- One of two six-pole halves of an alternator rotor. It takes torque and magnetic flux from the shaft side out to the stator.
- Datum: middle of the stator; rearward is positive, in mm.
- Shaft: 28.08 knurl from −42 to −19, with a 33 collar ending at −42.
- Steel rotor hub, 54 outside, starts at −18 and feeds in the flux.
- Stator: 117 bore, from −15 to 15.
- A still coil, 88 across with a 54.9 bore, sits inside; its nearest end is at −24.9.
- A non-magnetic ring, 98.96 outside, from −6 to 6, links this half to the other, whose six poles stand midway between these.
- Still screw heads reach back to −52.5.
- 12 Nm, up to 10,000 rpm; the finished rotor must be balanced.
- Quantity: 30,000 a year.

Flux decides the disc. The hub and shaft offer π × 27² = 2,290 mm². A 14 mm disc offers the same where the flux leaves the hub, 2π × 26 × 14. But the claw's own neck between them is only 50 mm across where it meets the hub. It offers π × 25² = 1,960 mm², 14% less. The six fingers are tighter still: where they reach the stator they are 11 mm thick and about 27 mm wide at mid-thickness, 6 × 27 × 11 = 1,780 mm² in all. So they choke the flux first, and a larger neck alone would gain little. The disc clears the coil by 3.1 mm.

Six fingers reach over the coil to the stator's far end. They narrow from about 33 mm at one end of the stator to 12 mm at the tip, as each collects less flux toward its end. About 8 mm stays open to the other half's poles, to limit leakage. The outside is 116 mm, for a 0.5 mm air gap.

Soft C10C steel is forged to this cup shape, then turned. A 99 mm seat with a shoulder places the ring. The 24 mm long bore presses over the knurl. Three shallow drill spots on the back, 45 mm from the axis, are where the balancing machine takes metal away.

The part in FreeCAD (millimetres):

```python
"""Driving claw."""

from math import cos, radians, sin, tan
import FreeCAD as App
import Part
from FreeCAD import Vector

POLE_PAIRS = 6
AIR_GAP = 0.5
STATOR_BORE_R, STACK = 58.5, 15
ROTOR_R = STATOR_BORE_R - AIR_GAP
ROTOR_BORE = 28
CLAW_BORE_R = 46
DISC_FRONT = -42
DISC_BACK = -28
HUB_FRONT = -18
RING_R = 49.5
RING_HALF = 6
CLAW_PARTING = -32
DRIVING_SPOTS = (45, 10)
SPOT_DEPTH = 2


def slope(degrees):
    return tan(radians(degrees))


def polar(radius, degrees):
    return Vector(radius * cos(radians(degrees)), radius * sin(radians(degrees)), 0)


def outline(*corners):
    """A closed wire through corners (x, y) or (x, y, radius)."""
    points = [Vector(corner[0], corner[1], 0) for corner in corners]
    turns = []
    for i, (x, y, *radius) in enumerate(corners):
        corner = points[i]
        if any(radius):
            r = radius[0]
            before = (points[i - 1] - corner).normalize()
            after = (points[(i + 1) % len(points)] - corner).normalize()
            half = before.getAngle(after) / 2
            middle = (before + after).normalize() * (r / sin(half) - r)
            setback = r / tan(half)
            turns.append((corner + before * setback, corner + middle, corner + after * setback))
        else:
            turns.append((corner,))
    edges = []
    for i, turn in enumerate(turns):
        edges.append(Part.LineSegment(turns[i - 1][-1], turn[0]).toShape())
        if len(turn) == 3:
            edges.append(Part.Arc(*turn).toShape())
    return Part.Wire(edges)


def revolved(*corners):
    """A half section through (radius, z) or (radius, z, corner radius), revolved about Z."""
    section = outline(*corners).rotated(Vector(0, 0, 0), Vector(1, 0, 0), 90)
    return Part.Face(section).revolve(Vector(0, 0, 0), Vector(0, 0, 1), 360)


def flat_sides(gap):
    """The gap with true planes for its sides above the parting, where each side is one plane."""
    faces = []
    for face in gap.Faces:
        u0, u1, v0, v1 = face.ParameterRange
        normal = face.normalAt((u0 + u1) / 2, (v0 + v1) / 2)
        if face.CenterOfMass.z > CLAW_PARTING and abs(normal.x) < 1e-6:
            face = Part.Face(face.OuterWire)
            if face.normalAt(0, 0).dot(normal) < 0:
                face.reverse()
        faces.append(face)
    return Part.Solid(Part.Shell(faces))


def claw_forging(back, inside, floors):
    """A cup that opens toward +Z, with a V-shaped gap between each two fingers. floors: (z, radius) along a gap's bottom."""
    tip, widest = STACK + 1, ROTOR_R + 3.6
    claw = revolved((widest - 1.5, back, 2), (widest, CLAW_PARTING), (ROTOR_R + 0.85, tip, 2), (52.5, tip, 2), (RING_R - 1, RING_HALF), *inside)
    sections = []
    for z, floor in floors:
        width = 37.5 + 2 * (CLAW_PARTING + abs(z - CLAW_PARTING)) * slope(18)
        section = outline((floor, -width / 2, 3), (70, -width / 2, 3), (70, width / 2, 3), (floor, width / 2, 3))
        sections.append(section.translated(Vector(0, 0, z)))
    gap = flat_sides(Part.makeLoft(sections, True, True))
    for k in range(POLE_PAIRS):
        claw = claw.cut(gap.rotated(Vector(0, 0, 0), Vector(0, 0, 1), 360 / POLE_PAIRS * k))
    return claw


def claw_envelope(back, *inside):
    """What machining leaves of a claw: its outside, its tips and the seat of the joining ring. The gap faces are trued last, on the welded rotor."""
    return revolved(*inside, (ROTOR_R - 3, back), (ROTOR_R, back + 3), (ROTOR_R, STACK), (RING_R, STACK), (RING_R, -RING_HALF))


def spot_places(spots):
    """Behind every second finger."""
    return [polar(spots[0], 180 / POLE_PAIRS + 120 * k) for k in range(3)]


def balancing_spots(spots, back):
    """The balancing machine drills one or two of the three deeper, by as much as each rotor needs"""
    radius, floor = spots[1] / 2, back + SPOT_DEPTH
    spot = revolved((0, back), (radius, back), (radius, floor), (0, floor + radius / slope(59)))
    return [spot.translated(place) for place in spot_places(spots)]


def driving_forging():
    back, hub, bore = DISC_FRONT - 1, HUB_FRONT + 1, ROTOR_BORE / 2 - 1
    inside = [(CLAW_BORE_R, DISC_BACK, 3), (26, DISC_BACK, 3), (25, hub, 1.5), (bore, hub, 1.5), (bore - 1.5, CLAW_PARTING), (bore, back, 1.5)]
    return claw_forging(back, inside, [(back, 45.5), (CLAW_PARTING, 47), (DISC_BACK + 4, 44), (STACK + 2, 38)])


bore = ROTOR_BORE / 2
claw = driving_forging().common(
    claw_envelope(DISC_FRONT, (35, -RING_HALF), (35, HUB_FRONT), (bore, HUB_FRONT), (bore, DISC_FRONT + 1), (bore + 1, DISC_FRONT))
)
for spot in balancing_spots(DRIVING_SPOTS, DISC_FRONT):
    claw = claw.cut(spot)

result = claw.removeSplitter()
Part.show(result)
```
